- Joins a robot's shoulder housing to the thinner tube of its upper arm; cables run through the middle.
- All positions are along the arm from z = 0, with the housing on the negative side.
- Housing: neck with a 137 mm bore that ends at z = 2 and must stop there. Sixteen M4 × 12 countersunk screws come in radially at z = -4.6, and reach 7.7 mm into whatever fills the bore. A slot midway between two screws takes a 4 mm pin, also at z = -4.6, 10 mm long, that stands out 4 mm.
- Tube: aluminium, 118 mm outside, end face at z = 43.5, bored to 113.2 mm for 21 mm.
- Rubber cover band: grips a 140 mm seat from z = 2 to 10.5, and is 142.6 mm across where it ends.
- Bending: 459 N m peak, reversing; 800 N m in an emergency stop.
- Indoor depot, occasional splashes. One per arm, 600 a year.

Everything here is round, so I turn it from thick 6061-T6 tube and then drill and tap the spigot. A casting would need the same seats turned anyway.

The spigot is 136.9 mm, for a close fit in the neck. The drilled holes for the M4 threads end about 11 mm deep, so the rim is 12 mm thick and they stay blind. Behind the 140 mm band seat the outside starts at 142 mm, 0.3 mm below the band's edge, and narrows to the tube's 118 mm with a 30 mm radius.

The tube is bonded on. A 3 mm land with 0.05 mm of radial play centres it, and the rest of the 20 mm spigot leaves 0.15 mm for epoxy. At 800 N m the glue sees 800,000 / (π × 56.5²) / 15.5 = 5 MPa, and the 3 mm wall under it about 29 MPa.

CAD program (CadQuery, mm):

```python
"""Upper arm cone."""

import math
import cadquery as cq

LEAD = 0.5  # lead-in chamfer
PITCH = 0.7  # M4
SUNK = 0.2  # a countersunk head lies this far under the surface
NOSE = 2  # the neck runs on past its groove
SPIGOT_PLAY = 0.05  # off its radius

# large pin: ISO 2338 m6, pressed into a reamed hole
PIN_D, PIN_LENGTH, PIN_PROUD = 4, 10, 4

# coupling at the root
NECK, SPIGOT, GROOVE, FRONT = 73, 68.5, 10.5, 9
M, SCREW, SCREW_Z, COUNT = 4, 12, -4.6, 16

# upper arm, with heights along the arm from the shoulder's axis
R, WALL = 59, 3
START, BAND_END = 108, 129
FLARE_R, FLARE_END = 71, 162
FLARE_ROUND = 30

TUBE_LAP = 20  # spigot inside a tube's end
TUBE_BOND = 0.15  # epoxy round that spigot
TUBE_SKIM = 0.6  # bored out of the extruded wall at each end
TUBE_LAND = 3  # the spigot's root centres the tube


def turned(corners):
    return cq.Workplane("XZ").polyline(corners).close().revolve(360, (0, 0, 0), (0, 1, 0))


def tap_depths(reach):
    """Depth of the thread and of its drilled hole, for a screw that goes in by reach."""
    return round(reach + 1.5 * PITCH + 0.05, 1), round(reach + 3.2 * PITCH + 0.1, 1)


def drill_point(d):
    return d / 2 / math.tan(math.radians(59))


def tapped(m, reach):
    """The room of a blind tapped hole under z = 0."""
    (thread, drilled), core = tap_depths(reach), (m - PITCH) / 2
    return turned([(0, 0.2), (m / 2, 0.2), (m / 2, -thread), (core, -thread), (core, -drilled), (0, -drilled - drill_point(2 * core))])


def radial(r, angle, z):
    """A place on a cylinder, with its z pointing outward."""
    x, y = math.cos(math.radians(angle)), math.sin(math.radians(angle))
    return cq.Location(cq.Plane(origin=(r * x, r * y, z), xDir=(0, 0, 1), normal=(x, y, 0)))


def reamed(d, depth):
    """The room of a blind dowel hole: drilled 0.2 under and a little deeper, then reamed."""
    core = d / 2 - 0.1
    return turned([(0, 0), (d / 2, 0), (d / 2, -depth), (core, -depth), (core, -depth - 1), (0, -depth - 1 - drill_point(2 * core))])


# Radius and end of the band's seat on the cone
seat, band = SPIGOT + 1.5, BAND_END - START - GROOVE

end = FLARE_END - START - GROOVE
rim = SPIGOT - 12
drop = FLARE_R - R
neck_r = SPIGOT - SPIGOT_PLAY

# From the tube's end over the centring land and the glued lap into the spigot's bore
tube_seat = R - WALL + TUBE_SKIM
land, lap = tube_seat - SPIGOT_PLAY, tube_seat - TUBE_BOND
bore = lap - 3
top = end + TUBE_LAP

# The flare runs into the tube's radius through a tangent arc
flare_z = band + 12 + drop / 2
slope = math.atan2(drop, flare_z - band - 1)
back = FLARE_ROUND * math.tan(slope / 2)

cone = (
    cq.Workplane("XZ")
    .moveTo(rim, -FRONT + LEAD)
    .lineTo(rim + LEAD, -FRONT)
    .lineTo(neck_r - LEAD, -FRONT)
    .lineTo(neck_r, -FRONT + LEAD)
    .lineTo(neck_r, NOSE)
    .lineTo(seat, NOSE)
    .lineTo(seat, band)
    .lineTo(FLARE_R, band)
    .lineTo(FLARE_R, band + 1)
    .lineTo(R + back * math.sin(slope), flare_z - back * math.cos(slope))
    .tangentArcPoint((R, flare_z + back), relative=False)
    .lineTo(R, end)
    .lineTo(land, end)
    .lineTo(land, end + TUBE_LAND)
    .lineTo(lap, end + TUBE_LAND + LEAD)
    .lineTo(lap, top - 1)
    .lineTo(lap - 1, top)
    .lineTo(bore + LEAD, top)
    .lineTo(bore, top - LEAD)
    .lineTo(bore, band + 19)
    .lineTo(rim, band + 12)
    .close()
    .revolve(360, (0, 0, 0), (0, 1, 0))
)

screw_hole = tapped(M, SCREW + SUNK - (NECK - SPIGOT)).val()
for k in range(COUNT):
    cone = cone.cut(screw_hole.moved(radial(SPIGOT, 360 * (k + 0.5) / COUNT, SCREW_Z)))

pin_hole = reamed(PIN_D, PIN_LENGTH - PIN_PROUD).val()
result = cone.cut(pin_hole.moved(radial(SPIGOT, 0, SCREW_Z)))
```
